Small servo linkages open a drone's cargo flaps and keep its cradle level. At most of their joints, a pin connects a 3 mm thick link to a 2 mm thick horn or flap ear.

- Both eyes are 4 mm and lie face to face. They need a little side play, about 0.3 mm on each side of the link.
- A stalled flap servo gives 3 N m on a 13 mm horn: 230 N with horn and link at right angles. With the flap shut, the horn stands only 8° past dead centre.
- Movement is slow, less than half a turn.
- The joints are open to light rain and are never greased.
- The pin must be removable without drilling.
- 300 a year.

Rain and no grease call for stainless steel. The pin is turned from 17-4PH bar and then aged to H900, because a jammed flap asks for more strength than 303 has. The shank is 3.95 mm, for 0.05 mm of play in the eyes.

Link and horn pull on the pin 2.8 mm apart. At 230 N that makes 0.64 N m on 6.05 mm³, or 107 MPa, well below yield. A flap jammed close to dead centre would load the pin far more, because the linkage then multiplies the servo's force. With the horn 8° past dead centre, the link has swung too, and the two are 10° out of line. That leaves a lever of 2.26 mm, on which a stall gives 1330 N and 615 MPa. 303 turns more easily, but it yields at about 240 MPa and would bend. 17-4PH at H900 yields at 1170 MPa, 1.9 times the stress of that stall. Still closer to dead centre the force can climb further. The pin isn't sized for that, and it remains a weak spot.

A head, 7 mm across and 1.5 mm thick, holds one side. On the other, a groove of 3.2 mm diameter takes an E-clip that pulls off by hand tool. It starts 5.6 mm under the head: 5 mm for the two eyes and 0.6 for side play. The end is chamfered by 0.5 mm to find the second eye.

The model, in FreeCAD:

```python
"""Link pin, stainless steel 17-4PH, aged to H900 after turning."""

import FreeCAD as App
import Part
from FreeCAD import Vector

LEAD_IN = 0.5
PIN_D = 4
PIN_PLAY = 0.05
LINK_T = 3
SIDE_PLAY = 0.3
HORN_T = 2


def half_section(profile):
    """A turned piece's half section from (radius, z) corners."""
    points = [Vector(r, 0, z) for r, z in profile]
    return Part.Face(Part.makePolygon(points + points[:1]))


def pin_profile(d, grip, head_d, head_t, groove_d, groove_w):
    """A headed pin along +z from the underside of its head, with a groove for an E-clip."""
    r, end = (d - PIN_PLAY) / 2, grip + groove_w + 1.5
    return [(0, -head_t), (head_d / 2, -head_t), (head_d / 2, 0), (r, 0), (r, grip), (groove_d / 2, grip), (groove_d / 2, grip + groove_w),
            (r, grip + groove_w), (r, end - LEAD_IN), (r - LEAD_IN, end), (0, end)]


LINK_PIN = pin_profile(PIN_D, HORN_T + LINK_T + 2 * SIDE_PLAY, 7, 1.5, 3.2, 0.7)

pin = half_section(LINK_PIN).revolve(Vector(0, 0, 0), Vector(0, 0, 1), 360)

result = pin
Part.show(result)
```
